Twelve wound teeth, 30° apart, form the stator ring of a ten-pole servo motor that runs at up to 5000 rpm, and 105 of this sheet, stacked to 53 mm with one pierced end sheet that takes the last pegs, are the iron of one tooth; 63 million are needed a year. Measured from the motor's axis, a 28 mm rotor turns inside, a frame with a 55 mm bore is shrunk on outside to hold 3.82 N m, and neighbouring teeth must find their places by themselves before a laser welds the joints from outside. Each tooth is wound alone, over 0.2 mm film, with 42 turns of wire 0.62 mm thick, and an insulator at each end of the stack has a 1.5 mm peg at 25.2 mm radius.

The field runs through 5000 / 60 x 5 = 417 cycles a second, so the iron is 0.5 mm electrical steel. Such numbers mean a progressive die, which also locks the sheets: three half-sheared pegs, 0.3 mm high and 0.02 mm tight, go into the pits of the next sheet.

The bore of 29 mm leaves a 0.5 mm gap to the rotor. The tooth is 4.6 mm wide, with a 6 mm shoe that keeps the coil in. Each side of the yoke carries half the tooth's flux, which asks for 2.3 mm. At the joint it has 3.2 mm, and 2.6 under the weld groove. Its inner face is square to the tooth, so the coil lies flat against it.

A round tongue of 1.1 mm enters a groove 0.04 mm wider on the next tooth. Half a groove at each outer corner keeps the weld seam below the surface. The ring measures 55.09 mm, for the shrink fit. A 1.6 mm hole takes the insulator's peg.

The model, in FreeCAD:

```python
"""Stator lamination."""

from math import cos, radians, sin, sqrt, tan
import FreeCAD as App
import Part
from FreeCAD import Vector

BORE = 55
SLOTS = 12
SHEET = 0.5
STATOR_BORE = 29
TOOTH_WIDE, SHOE_WIDE = 4.6, 6
SHOE_BACK, YOKE_FACE = 15.5, 23.5  # from the axis, along the tooth
SLOT_R = 0.4
TONGUE_R, TONGUE_D, TONGUE_PLAY = 25.6, 1.1, 0.04
SEAM_GROOVE = 1.2
PEG_R, PEG_HOLE = 25.2, 1.6
STATOR_LOCKS, LOCK_D, LOCK_HIGH, LOCK_GRIP = [(18.5, 0), (PEG_R, 3.5), (PEG_R, -3.5)], 1.2, 0.3, 0.02  # half-sheared pegs that lock each sheet in the next


def polar(r, angle):
    return r * cos(radians(angle)), r * sin(radians(angle))


def discs(places, d, z, high):
    return [Part.makeCylinder(d / 2, high, Vector(x, y, z)) for x, y in places]


HALF_PITCH = 180 / SLOTS
STATOR_R = (BORE + 0.09) / 2  # the frame is shrunk on; it is still 0.04 tight at 100 C


def segment():
    """One T of the ring, with a tongue on one side and a groove on the other, and at each outer corner half of the groove that a weld seam lies in."""
    tooth, shoe, slope = TOOTH_WIDE / 2, SHOE_WIDE / 2, tan(radians(HALF_PITCH))
    bore_r = STATOR_BORE / 2
    half = [(sqrt(bore_r**2 - shoe**2), shoe), (SHOE_BACK, shoe), (SHOE_BACK, tooth), (YOKE_FACE, tooth), (YOKE_FACE, YOKE_FACE * slope), polar(STATOR_R, HALF_PITCH)]
    lower = [Vector(x, -y, 0) for x, y in half]
    upper = [Vector(x, y, 0) for x, y in reversed(half)]
    edges = Part.makePolygon(lower).Edges
    edges.append(Part.Arc(lower[-1], Vector(STATOR_R, 0, 0), upper[0]).toShape())
    edges += Part.makePolygon(upper).Edges
    edges.append(Part.Arc(upper[-1], Vector(bore_r, 0, 0), lower[0]).toShape())
    sheet = Part.Face(Part.Wire(edges)).extrude(Vector(0, 0, SHEET))

    corners = [e for e in sheet.Edges if e.BoundBox.ZLength > SHEET / 2 and abs(abs(e.CenterOfMass.y) - tooth) < 0.01]
    sheet = sheet.makeFillet(SLOT_R, corners)

    sheet = sheet.fuse(discs([polar(TONGUE_R, HALF_PITCH)], TONGUE_D, 0, SHEET)).removeSplitter()
    cuts = discs([polar(TONGUE_R, -HALF_PITCH)], TONGUE_D + TONGUE_PLAY, 0, SHEET)
    cuts += discs([polar(STATOR_R, HALF_PITCH), polar(STATOR_R, -HALF_PITCH)], SEAM_GROOVE, 0, SHEET)
    cuts += discs([(PEG_R, 0)], PEG_HOLE, 0, SHEET)
    return sheet.cut(cuts)


locks = STATOR_LOCKS
d = LOCK_D

part = segment()
part = part.cut(discs(locks, d, 0, LOCK_HIGH))
part = part.fuse(discs(locks, d + LOCK_GRIP, SHEET, LOCK_HIGH))

result = part.removeSplitter()
Part.show(result)
```
